- Holds two batteries down in the electrics cabinet of a mower that works on rough slopes.
- Datum: the point midway between the batteries, on their common top surface and their long centre line.
- Each battery is 267 mm long and 77 mm wide, centred 134.5 mm to one side; together they weigh 19.2 kg.
- Terminals, 16 mm in diameter and 10 mm high, stand in a row 18 mm in front of the centre line. Metal must keep well away from them.
- Two upright M6 rods pull this part down. They stand 281 mm to each side and 17 mm behind the centre line.
- Load: jolts of 5 g, 940 N upward in all.
- One per machine, 300 a year.

A single bar across both batteries, pulled down at its ends, needs only two rods and leaves the terminals open. Placed on the line of the rods, a 20 mm wide bar stays 17 mm clear of the terminals.

It has to be stiff over a span of 562 mm. Each rod holds 470 N and each battery pushes up around its own middle, so the bending moment at the centre is 470 × (281 − 134.5) = 69 N m. Box tube of 20 × 20 × 1.5 mm has a modulus of 595 mm³, which gives 116 MPa in S355. A flat strip of the same weight would bow in the middle and press only on the outer edges of the cases.

The tube is sawn square to 586 mm, 12 mm past each rod, and drilled 6.6 mm through both walls. Powder coating protects it.

The part in build123d (millimetres):

```python
"""Battery clamp. The origin is on the tube's axis, midway between the rods: 17 behind the brief's datum and 10 above it. The front is -y."""

from math import cos, radians, sin
from build123d import *

TUBE, TUBE_WALL, TUBE_R = 45, 2.5, 5
TIE = 20
TIE_WALL = 1.5
TIE_R = 2.5
CLAMP_XS = (-281, 281)
CLEARANCE = {5: 5.5, 6: 6.6, 8: 9, 10: 11, 12: 13, 16: 16.5}


def polar(r, angle):
    return r * cos(radians(angle)), r * sin(radians(angle))


def box_section(size, wall, r, plane):
    with BuildSketch(plane) as section:
        RectangleRounded(size, size, r)
        RectangleRounded(size - 2 * wall, size - 2 * wall, r - wall, mode=Mode.SUBTRACT)
    return section.sketch


def mitre(x, angle):
    """A saw cut across a tube that lies along X."""
    return Plane((x, 0, 0), z_dir=(*polar(1, -angle), 0))


def sawn_tube(cut, size=TUBE, wall=TUBE_WALL, r=TUBE_R):
    start, start_mitre, end, end_mitre = cut
    with BuildPart() as tube:
        extrude(box_section(size, wall, r, Plane.YZ.offset(start - size)), end - start + 2 * size)
        split(bisect_by=mitre(start, start_mitre), keep=Keep.TOP)
        split(bisect_by=mitre(end, end_mitre), keep=Keep.BOTTOM)
    return tube.part


CLAMP_CUT = (CLAMP_XS[0] - 12, 0, CLAMP_XS[1] + 12, 0)

with BuildPart() as clamp:
    add(sawn_tube(CLAMP_CUT, TIE, TIE_WALL, TIE_R))
    with Locations(*[(x, 0) for x in CLAMP_XS]):
        Hole(CLEARANCE[6] / 2)

result = clamp.part
```
